This gear turns the round load table of a driverless vehicle. It lies between a slewing bearing and the table. Heights count from the top face of the bearing's outer ring, which is 240 mm outside and 178 inside, with twelve M8 threads on a 217 mm circle. The table's underside is at 28 mm; the table is 10 mm thick, has a 200 mm bore, and must be centred on the bearing. The pinion has 36 teeth of module 2 and 20 degrees, runs on a parallel axis 180 mm away, and reaches from 4 to 24 mm. The ratio is 4:1. The table takes 90 Nm in service and 200 Nm at peak, both ways. A slip ring's head, 86 mm across, must pass through the middle, and a guard of 298 mm bore surrounds the greased gear. Make 20 a year.

At 4:1 the ring has 144 teeth, a pitch circle of 288 mm and a tip circle of 292, which leaves 3 mm to the guard. Peak torque puts 200 / 0.144 = 1,390 N on the teeth. Over the pinion's 20 mm width that is about 75 MPa at the root, well within C45 without hardening. The blank is turned, the teeth are hobbed, and the ring is blackened.

I make the gear the spacer between bearing and table as well, so it is 28 mm high and one set of long M8 screws clamps all three through twelve 9 mm holes. A rim reaches 2 mm down round the bearing's 240 mm edge and centres the gear. On top a spigot of 199.84 mm stands 4 mm into the table's bore. Gear and table thus take their centre from the bearing, not from the screws.

The 184 mm bore saves weight and still leaves a seat 28 mm wide on the bearing's outer ring. The teeth are cut 0.1 mm thinner than half the pitch, for backlash.

The model, in FreeCAD:

```python
"""Ring gear. z = 0 bears on the slewing bearing; a rim below centres it, and a spigot above centres the table."""

import math
import FreeCAD as App
import Part
from FreeCAD import Vector

CLEARANCE = {3: 3.4, 4: 4.5, 5: 5.5, 6: 6.6, 8: 9, 10: 11}
LEAD_IN = 0.5
DECK_TOP = 238
SLEW_D = 240
SLEW_H = 28
SLEW_STEP = 3
SLEW_OUT_PCD = 217
MODULE = 2
GEAR_TEETH = 144
BACKLASH = 0.1
TABLE_T = 10
TABLE_TOP = 306
TABLE_BORE = 200
SLEW_SUNK = 1
SLEW_Z = DECK_TOP - SLEW_SUNK
GEAR_SEAT = SLEW_Z + SLEW_STEP + SLEW_H
GEAR_H, GEAR_BORE, GEAR_RIM = TABLE_TOP - TABLE_T - GEAR_SEAT, 184, 2
SIDES = (-1, 1)


def polar(r, angle, z=0):
    return Vector(r * math.cos(math.radians(angle)), r * math.sin(math.radians(angle)), z)


def circle_of(diameter, count, start=0, z=0):
    return [polar(diameter / 2, start + 360 * k / count, z) for k in range(count)]


def drum(d, z0, z1):
    return Part.makeCylinder(d / 2, z1 - z0, Vector(0, 0, z0))


def bore(d, z, depth):
    """A seat with a lead-in, upwards from z."""
    return [Part.makeCone(d / 2 + LEAD_IN, d / 2, LEAD_IN, Vector(0, 0, z)),
            drum(d, z + LEAD_IN, z + depth)]


def gear_outline(teeth, z):
    """Involute teeth of 20 degrees, with one tooth on +x."""
    pitch = MODULE * teeth / 2
    base, tip, root = pitch * math.cos(math.radians(20)), pitch + MODULE, pitch - 1.25 * MODULE
    involute = lambda r: math.degrees(math.sqrt(r * r / base / base - 1) - math.acos(base / r))
    half = lambda r: math.degrees((math.pi * MODULE / 2 - BACKLASH) / 2 / pitch) + involute(pitch) - involute(r)
    flank = [(r, half(r)) for r in (root + 0.3 * MODULE, pitch, tip)]
    foot = flank[0][1] + math.degrees(0.26 * MODULE / root)
    edges = []
    for middle in (360 * k / teeth for k in range(teeth)):
        rise, fall = ([polar(r, middle + side * a, z) for r, a in flank] for side in SIDES)
        start, end = polar(root, middle - foot, z), polar(root, middle + foot, z)
        edges += [Part.LineSegment(start, rise[0]).toShape(),
                  Part.Arc(*rise).toShape(),
                  Part.LineSegment(rise[2], fall[2]).toShape(),
                  Part.Arc(fall[2], fall[1], fall[0]).toShape(),
                  Part.LineSegment(fall[0], end).toShape(),
                  Part.LineSegment(end, polar(root, middle + 360 / teeth - foot, z)).toShape()]
    return Part.Face(Part.Wire(edges))


part = gear_outline(GEAR_TEETH, -GEAR_RIM).extrude(Vector(0, 0, GEAR_H + GEAR_RIM))

r = TABLE_BORE / 2 - 0.08
spigot = drum(2 * r, GEAR_H, GEAR_H + 3.5)
spigot = spigot.fuse(Part.makeCone(r, r - 0.5, 0.5, Vector(0, 0, GEAR_H + 3.5)))
part = part.fuse(spigot).removeSplitter()

for tool in bore(SLEW_D, -GEAR_RIM, GEAR_RIM):
    part = part.cut(tool)
part = part.cut(drum(GEAR_BORE, 0, GEAR_H + 4))
part = part.cut([Part.makeCylinder(CLEARANCE[8] / 2, GEAR_H, p) for p in circle_of(SLEW_OUT_PCD, 12, 15)])

result = part.removeSplitter()
Part.show(result)
```
